This piece carries a stopper cylinder on a conveyor frame, closes the top of its barrel and guides its rod. Heights count from the mounting face, which is also the barrel's top.

Requirements:
- Four M10 bolts on a 90 mm square, put in from above or below.
- Barrel: 63 mm bore, O-ring of 2.5 mm cord, four M8 socket screws on a 56.5 mm square, air ducts at x ±8.5, y -37.7.
- The piston's rubber pad stops at -21; air enters the bore at -23.
- Rod 40 mm, in a bush 40 x 44 x 30 centred at -1, with a seal 40 x 48 x 9 above it.
- Front face: two G1/8 ports 17 mm apart, between M4 holes 36 mm apart.
- A 10 mm guide rod with an M8 x 1 shank, 34 mm from the axis, on any of four sides.
- The head above comes down to 26.5.
- Plan: at most 130 x 130 mm.
- The bush presses sideways with 20.7 kN. 10 bar, 5 to 60 °C.
- Yearly need: 1,500.

The rod's bush, its seal and the barrel must share one axis, so spigot, bush seat and seal groove are milled in one set-up, from 6061-T6 plate, then anodised.

The plate is 114 x 114 x 25 mm. That leaves 1.5 mm under the lowered head. With counterbores 6 mm deep on both faces, 13 mm of metal stays under each M10 head.

The spigot reaches down 21 mm to meet the pad. It surrounds the lower 16 mm of the bush with a 9.5 mm wall, 7.5 mm at the O-ring's groove. Four grooves, 4 x 1.2 mm, in its end let air past the pad to the whole piston.

Each duct meets its port at mid-height, 12.5 mm, and has a recess for a small O-ring underneath.

The four guide holes have a plain 10 mm seat, 12 mm deep, above the thread, so the seat and not the M8 thread takes the bending.

The model, in build123d:

```python
"""Flange."""

import math
from build123d import *

PORT_D = 9.728
PORT_CORE = 8.8
M8 = 8
M4 = 4
M4_CORE = 3.3
FINE_PITCH = 1  # of all fine metric threads
EDGE = 0.3
LEAD_IN = 0.5
AIR_GROOVES, AIR_GROOVE_W, AIR_GROOVE_DEEP = 4, 4, 1.2  # let the air past each end pad to the whole piston
BIG_GROOVE_W = 3.3
BIG_GROOVE_DEEP = 2
BORE = 63
TIE_SQUARE = 56.5
PORT_SPACING = 17
PASSAGE_D, PASSAGE_Y = 5, -37.7  # air ducts that come up from the barrel
CROSS_HOLES = [(-PORT_SPACING / 2, 84), (PORT_SPACING / 2, 25.5)]  # x, and height over the barrel's lower end, of the holes into its upper and lower chamber; only x is used here
FLANGE, FLANGE_T = 114, 25
FLANGE_FACE, FLANGE_FLAT, FLANGE_R = 109.5, 60, 1.5
MOUNT_SQUARE, MOUNT_D, MOUNT_SINK_D, MOUNT_SINK = 90, 11, 18, 6  # for M10 socket screws, ISO 4762
TIE_CLEAR, TIE_SINK_D, TIE_SINK = 9, 14, 8.5
SPIGOT_D, SPIGOT_L = 62.95, 21
SPIGOT_GROOVE = (BORE - 2 * BIG_GROOVE_DEEP, -14, BIG_GROOVE_W)
PORT_H, PORT_THREAD, PORT_DRILL = FLANGE_T / 2, 8, 11
PORT_REACH = FLANGE / 2 + PASSAGE_Y + PASSAGE_D / 2
VALVE_HOLE_SPACING, VALVE_THREAD, VALVE_DRILL, VALVE_SINK_D = 36, 7, 10, 4.6
PASSAGE_SEAL_D, PASSAGE_SEAL_DEEP = 9, 1.15
ROD_D = 40
BUSH_OD = 44
BUSH_TOP = 14
ROD_CLEAR, WIPER_D = 41, 44
ROD_SEAL_GROOVE = (48, 16, 6.5)
GUIDE_Y, GUIDE_D, GUIDE_SEAT = 34, 10, 12  # guide rod, in any of four places; the seat takes its bending
GUIDE_THREAD = 22
GUIDE_DRILL = 23.5
DOWN = (Align.CENTER, Align.CENTER, Align.MAX)


def chamfered(points):
    """A turned outline as plain (diameter, height) points: a corner that has a third value is cut at 45 degrees."""
    out = []
    for k, (d, z, *cut) in enumerate(points):
        if not cut:
            out.append((d, z))
            continue
        for other in (points[k - 1], points[(k + 1) % len(points)]):
            run = math.hypot((other[0] - d) / 2, other[1] - z)
            out.append((d + (other[0] - d) * cut[0] / run, z + (other[1] - z) * cut[0] / run))
    return out


def half_section(outside, inside=None):
    """The face that is revolved about Z: between two outlines, or from the axis to one."""
    inside = inside or [(0, outside[0][1]), (0, outside[-1][1])]
    with BuildSketch(Plane.XZ) as sketch:
        with BuildLine():
            Polyline(*[(d / 2, z) for d, z in chamfered(outside + inside[::-1])], close=True)
        make_face()
    return sketch.sketch


def groove_section(groove, from_d):
    """The face of a groove, from its floor out (or in) to the diameter from_d."""
    d, z, width = groove
    return half_section([(from_d, z), (from_d, z + width)], [(d, z), (d, z + width)])


def drilled(*steps, point=140):
    """The face of a blind hole that runs down from z = 0 in steps of (diameter, depth), and ends in the drill's point."""
    outline, top = [], 0
    for d, deep in steps:
        outline += [(d, -top), (d, -deep)]
        top = deep
    return half_section(outline, [(0, 0), (0, -top - d / 2 / math.tan(math.radians(point / 2)))])


def bored(*steps, point=140):
    """The same hole as a solid, to be placed and subtracted."""
    with BuildPart() as hole:
        revolve(drilled(*steps, point=point), Axis.Z)
    return hole.part


def broken_mouth(d):
    """What a countersink takes off the edge of a hole that runs down from z = 0."""
    with BuildPart() as mouth:
        Cone(d / 2 - EDGE, d / 2 + EDGE, 2 * EDGE, align=DOWN)
    return mouth.part


def rounded_outline(corners):
    """A face on XY from corners (x, y, radius)."""
    with BuildSketch() as sketch:
        with BuildLine():
            Polyline(*[c[:2] for c in corners], close=True)
        make_face()
        for radius in {c[2] for c in corners}:
            fillet([v for v in sketch.vertices() if any(c[2] == radius and math.dist(c[:2], (v.X, v.Y)) < 1e-6 for c in corners)], radius)
    return sketch.sketch


def mirrored(right):
    """The corners of a whole outline from those of its right half."""
    return right + [(-x, y, r) for x, y, r in right[::-1]]


def radial_slots(count, reach, width, deep):
    """Slots that run outward from the axis, from z = 0 up."""
    with BuildPart() as slots:
        with PolarLocations(0, count):
            Box(reach, width, deep, align=(Align.MIN, Align.CENTER, Align.MIN))
    return slots.part


FLANGE_CORNERS = mirrored([(FLANGE_FACE / 2, -FLANGE / 2, FLANGE_R), (FLANGE / 2, -FLANGE_FLAT / 2, FLANGE_R),
                           (FLANGE / 2, FLANGE_FLAT / 2, FLANGE_R), (FLANGE_FACE / 2, FLANGE / 2, FLANGE_R)])
TIES = [(sx * TIE_SQUARE / 2, sy * TIE_SQUARE / 2) for sx, sy in ((1, 1), (-1, 1), (-1, -1), (1, -1))]
MOUNTS = [(sx * MOUNT_SQUARE / 2, sy * MOUNT_SQUARE / 2) for sx, sy in ((1, 1), (-1, 1), (-1, -1), (1, -1))]
GUIDES = [(0, GUIDE_Y), (-GUIDE_Y, 0), (0, -GUIDE_Y), (GUIDE_Y, 0)]
PASSAGES = [(x, PASSAGE_Y) for x, _ in CROSS_HOLES]
VALVE_HOLES = (-VALVE_HOLE_SPACING / 2, VALVE_HOLE_SPACING / 2)
FRONT = (90, 0, 0)
UNDER = (180, 0, 0)

with BuildPart() as flange:
    extrude(rounded_outline(FLANGE_CORNERS), FLANGE_T)
    chamfer(flange.edges().group_by(Axis.Z)[0] + flange.edges().group_by(Axis.Z)[-1], EDGE)
    revolve(half_section([(SPIGOT_D, -SPIGOT_L, 1), (SPIGOT_D, 0)]), Axis.Z)
    revolve(groove_section(SPIGOT_GROOVE, BORE), Axis.Z, mode=Mode.SUBTRACT)
    revolve(half_section([(BUSH_OD + 2, -SPIGOT_L), (BUSH_OD, 1 - SPIGOT_L), (BUSH_OD, BUSH_TOP), (ROD_CLEAR, BUSH_TOP), (ROD_CLEAR, ROD_SEAL_GROOVE[1]),
                          (WIPER_D, ROD_SEAL_GROOVE[1]), (WIPER_D, FLANGE_T - LEAD_IN), (WIPER_D + 2 * LEAD_IN, FLANGE_T)]), Axis.Z, mode=Mode.SUBTRACT)
    revolve(groove_section(ROD_SEAL_GROOVE, ROD_D), Axis.Z, mode=Mode.SUBTRACT)
    with Locations((0, 0, -SPIGOT_L)):
        add(radial_slots(AIR_GROOVES, BORE, AIR_GROOVE_W, AIR_GROOVE_DEEP), mode=Mode.SUBTRACT)
    with Locations(*[(x, y, FLANGE_T) for x, y in MOUNTS], *[Location((x, y, 0), UNDER) for x, y in MOUNTS]):
        CounterBoreHole(MOUNT_D / 2, MOUNT_SINK_D / 2, MOUNT_SINK, FLANGE_T)
        add(broken_mouth(MOUNT_SINK_D), mode=Mode.SUBTRACT)
    with Locations(*[(x, y, FLANGE_T) for x, y in TIES]):
        CounterBoreHole(TIE_CLEAR / 2, TIE_SINK_D / 2, TIE_SINK, FLANGE_T)
        add(broken_mouth(TIE_SINK_D), mode=Mode.SUBTRACT)
    with Locations(*[(x, y, FLANGE_T) for x, y in GUIDES]):
        add(bored((GUIDE_D, GUIDE_SEAT), (M8, GUIDE_THREAD), (M8 - FINE_PITCH, GUIDE_DRILL), point=180), mode=Mode.SUBTRACT)
        add(broken_mouth(GUIDE_D), mode=Mode.SUBTRACT)
    with Locations(*[Location((x, y, 0), UNDER) for x, y in PASSAGES]):
        add(bored((PASSAGE_SEAL_D, PASSAGE_SEAL_DEEP), (PASSAGE_D, PORT_H + PASSAGE_D / 2)), mode=Mode.SUBTRACT)
    with Locations(*[Location((x, -FLANGE / 2, PORT_H), FRONT) for x, _ in PASSAGES]):
        add(bored((PORT_D, PORT_THREAD), (PORT_CORE, PORT_DRILL)), mode=Mode.SUBTRACT)
        add(bored((M4, PORT_REACH)), mode=Mode.SUBTRACT)
        add(broken_mouth(PORT_D), mode=Mode.SUBTRACT)
    with Locations(*[Location((x, -FLANGE / 2, PORT_H), FRONT) for x in VALVE_HOLES]):
        add(bored((M4, VALVE_THREAD), (M4_CORE, VALVE_DRILL)), mode=Mode.SUBTRACT)
        Cone(0, VALVE_SINK_D / 2, VALVE_SINK_D / 2, align=DOWN, mode=Mode.SUBTRACT)

result = flange.part
```
